At the end of a waste oil hose, the user hooks a spout over the rim of an open drum and lets go. Design the spout; its hose end is the datum.

- Hose tail: a steel collar with a 19.1 mm bore, 4 mm deep, takes the spout's end.
- Drum: rim up to 25 mm thick. The oil must leave at least 50 mm below the top of the rim, inside the drum.
- Cap: screws on the outlet with M20 x 1.5, over 14 mm.
- Storage: the spout hangs by the same crook on a 6 mm wire, in a gap 26 mm wide.

Oil at up to 80 °C is pushed through at 0.5 bar; keep the bore at 12 mm or more. Allow a 50 N tug on the hose. Gloved hands hold it. We make 3,000 a year.

The collar asks for a 19 mm tube, and that is also the right blank for rolling M20 x 1.5, whose pitch diameter is 19.03 mm. So the thread is rolled straight onto the tube's end, 16 mm long, and no threaded end piece has to be welded on. The tube is S235 with a 2 mm wall: the bore is 15 mm, and about 1.6 mm of wall is left under the thread. It is zinc plated after the hose tail is welded on.

A straight leg of 134 mm gives a gloved hand room. The crook turns through 165 degrees on a 32 mm radius, which leaves 44 mm between the legs for the 25 mm rim. Stopping short of 180 degrees points the oil away from the drum's wall. With 62 mm of straight after the bend, the outlet ends about 74 mm below the top of the rim.

The model, in CadQuery:

```python
"""Spout. M20 x 1.5 is rolled on the tip."""

import math

import cadquery as cq

SPOUT_D, SPOUT_WALL, SPOUT_LEG, SPOUT_BEND, SPOUT_ANGLE, SPOUT_TIP = 19, 2, 134, 32, 165, 62
M20, SPOUT_THREAD = (20, 1.5), 16  # the cap screws onto the spout


def bend_point(angle):
    """Point on the bend, in XZ, after turning by angle degrees."""
    a = math.radians(angle)
    return (SPOUT_BEND * (1 - math.cos(a)), SPOUT_LEG + SPOUT_BEND * math.sin(a))


TIP_DIR = (math.sin(math.radians(SPOUT_ANGLE)), math.cos(math.radians(SPOUT_ANGLE)))
BEND_END = bend_point(SPOUT_ANGLE)
SPOUT_END = (BEND_END[0] + SPOUT_TIP * TIP_DIR[0], BEND_END[1] + SPOUT_TIP * TIP_DIR[1])
SPOUT_BORE = SPOUT_D - 2 * SPOUT_WALL

# Up z, then over toward +x.
SPOUT_PATH = (
    cq.Workplane("XZ")
    .moveTo(0, 0)
    .lineTo(0, SPOUT_LEG)
    .threePointArc(bend_point(SPOUT_ANGLE / 2), BEND_END)
    .lineTo(*SPOUT_END)
    .wire()
)

thread = (
    cq.Workplane(
        cq.Plane(
            origin=(SPOUT_END[0], 0, SPOUT_END[1]),
            xDir=(0, 1, 0),
            normal=(TIP_DIR[0], 0, TIP_DIR[1]),
        )
    )
    .circle(M20[0] / 2)
    .extrude(-SPOUT_THREAD)
)
bore = cq.Workplane("XY").circle(SPOUT_BORE / 2).sweep(SPOUT_PATH)

spout = cq.Workplane("XY").circle(SPOUT_D / 2).sweep(SPOUT_PATH).union(thread).cut(bore)

result = spout
```
